- A pair of these stands between a control cabinet and the steel deck of a moving carriage.
- The cabinet is 600 wide, 430 deep and weighs about 70 kg. Its floor is 5 mm sheet.
- M8 x 35 screws pass down through the floor into threads in the deck, which is 20 mm thick. On each skid's line there are two, 260 mm either side of the cabinet's middle.
- The door's lower edge is level with the floor's underside, and swings out over the deck's edge.
- Dust and dropped wire ends gather on the deck.
- 400 a year.

The cabinet must stand clear of the deck so that its door can swing over the dirt, and its thin floor needs a firm strip under the screws.

A flat of S235, 30 x 15, does both. Lying on its wide side it lifts the cabinet by 15 mm. An M8 x 35 screw then goes through 5 mm of floor and 15 of skid, and still has 15 mm in the deck. The 30 mm width leaves more than 10 mm of steel on each side of the 9 mm holes.

I saw it to 580 mm, which carries the floor almost from side to side and stops 10 mm inside the cabinet at each end. Two holes 520 mm apart are the only machining. It is welded under the floor and painted black.

CAD program (FreeCAD, mm):

```python
"""Cabinet skid."""

import FreeCAD as App
import Part
from FreeCAD import Vector

CLEARANCE = {3: 3.4, 4: 4.5, 5: 5.5, 6: 6.6, 8: 9, 10: 11, 12: 13.5, 16: 17.5, 24: 25}
CABINET = (600, 430, 490)
CABINET_SKID = (30, 15)
CABINET_SCREWS = (260, 170)
Z = Vector(0, 0, 1)


def spaced(count, pitch):
    return [(k - (count - 1) / 2) * pitch for k in range(count)]


CAB_W, CAB_D, CAB_H = CABINET
SKID_L = CAB_W - 20
width, height = CABINET_SKID

skid = Part.makeBox(SKID_L, width, height, Vector(-SKID_L / 2, -width / 2, -height / 2))
holes = [
    Part.makeCylinder(CLEARANCE[8] / 2, height, Vector(x, 0, -height / 2), Z)
    for x in spaced(2, 2 * CABINET_SCREWS[0])
]

result = skid.cut(holes)
Part.show(result)
```
